Each robot arm needs two of these, 4,000 a year, to carry the free side of its shoulder and elbow opposite the reducers, with up to 2.5 kN radially and slow swinging. Distances run outward from the arm's mid-plane: the ball bearing's inner ring, 60 mm bore and 10 mm wide, lies from 43 to 53 mm and must not be pushed sideways, because the reducer already places the arm; the arm's casting has a 64 mm bore, a seat at 62 mm in an 85 mm recess, and six M4 threads on a 74 mm circle. A cable harness bends through the middle and needs at least 50 mm, and the piece must come out again after years in a closed, lightly greased joint.

The harness wants a large hole and the bearing fixes the outside, so the journal is a short tube with a flange. A 54 mm bore leaves a 3 mm wall under the bearing. With 2.5 kN acting 5.5 mm from the shoulder, the bending stress in that tube is only about 2 MPa. I use C45 turned from tube, which saves boring out a solid bar.

The bearing seat is 59.98 mm, so it slides in the inner ring, and its shoulder stands 0.5 mm clear of the ring. The joint can then float sideways. A 63.98 mm pilot centres the journal in the casting, and an 84 mm flange, 3.5 mm thick, takes the six screws.

The bore's outer mouth has a 3 mm chamfer, so that the harness does not bend over a sharp corner. Two M4 threads between the screw holes take jacking screws, which press on the casting and draw a tight journal out.

CAD program (FreeCAD, mm):

```python
"""Support journal."""

import math
import FreeCAD as App
import Part
from FreeCAD import Vector


def polar(radius, angle):
    return radius * math.cos(math.radians(angle)), radius * math.sin(math.radians(angle))


def bolt_circle(diameter, count, start=0):
    return [polar(diameter / 2, start + 360 * k / count) for k in range(count)]


LEAD = 0.5  # chamfer at the mouth of a seat
CLEAR = {2.5: 2.9, 3: 3.4, 4: 4.5, 5: 5.5, 6: 6.6}
SUPPORT_BEARING = (60, 78, 10)
HUB_FACE = -53  # near face of the turret's and the elbow's bearing hub
JOURNAL_SEAT, JOURNAL_PILOT, JOURNAL_FLANGE, JOURNAL_CIRCLE = 62, 64, 84, 74


def drilled(spots, diameter, top, floor):
    return [Part.makeCylinder(diameter / 2, top - floor, Vector(u, v, floor)) for u, v in spots]


def tapped(spots, thread, top, depth):
    return drilled(spots, thread, top, top - depth)


def chamfered(section):
    points = []
    for before, here, after in zip(section[-1:] + section[:-1], section, section[1:] + section[:1]):
        if len(here) == 2:
            points.append(here)
        else:
            points += [tuple(a + (b - a) * here[2] / math.dist(here[:2], other[:2]) for a, b in zip(here[:2], other)) for other in (before, after)]
    return points


SLIP = 0.01  # off the radius of a pilot or a journal, for a g6 fit in an H7 seat or an inner ring
JOURNAL_TIP = -HUB_FACE - SUPPORT_BEARING[2]
JOURNAL_SHOULDER = 0.5 - HUB_FACE  # clear of the inner ring, in which the journal slides, so that the reducer alone places the arm sideways
JOURNAL_R = SUPPORT_BEARING[0] / 2 - SLIP
SUPPORT_JOURNAL = [(27, JOURNAL_TIP, 1), (JOURNAL_R, JOURNAL_TIP, LEAD), (JOURNAL_R, JOURNAL_SHOULDER), (JOURNAL_PILOT / 2 - SLIP, JOURNAL_SHOULDER, LEAD),
                   (JOURNAL_PILOT / 2 - SLIP, JOURNAL_SEAT), (JOURNAL_FLANGE / 2, JOURNAL_SEAT, 0.3), (JOURNAL_FLANGE / 2, JOURNAL_SEAT + 3.5, LEAD), (27, JOURNAL_SEAT + 3.5, 3)]

screws = drilled(bolt_circle(JOURNAL_CIRCLE, 6), CLEAR[4], JOURNAL_SEAT + 3.5, JOURNAL_SEAT - 0.5)
jacking_screws = tapped(bolt_circle(JOURNAL_CIRCLE, 2, 30), 4, JOURNAL_SEAT + 3.5, 5.5)

points = [Vector(r, 0, z) for r, z in chamfered(SUPPORT_JOURNAL)]
profile = Part.Face(Part.makePolygon(points + points[:1]))
piece = profile.revolve(Vector(0, 0, 0), Vector(0, 0, 1), 360)

result = piece.cut(screws + jacking_screws)
Part.show(result)
```
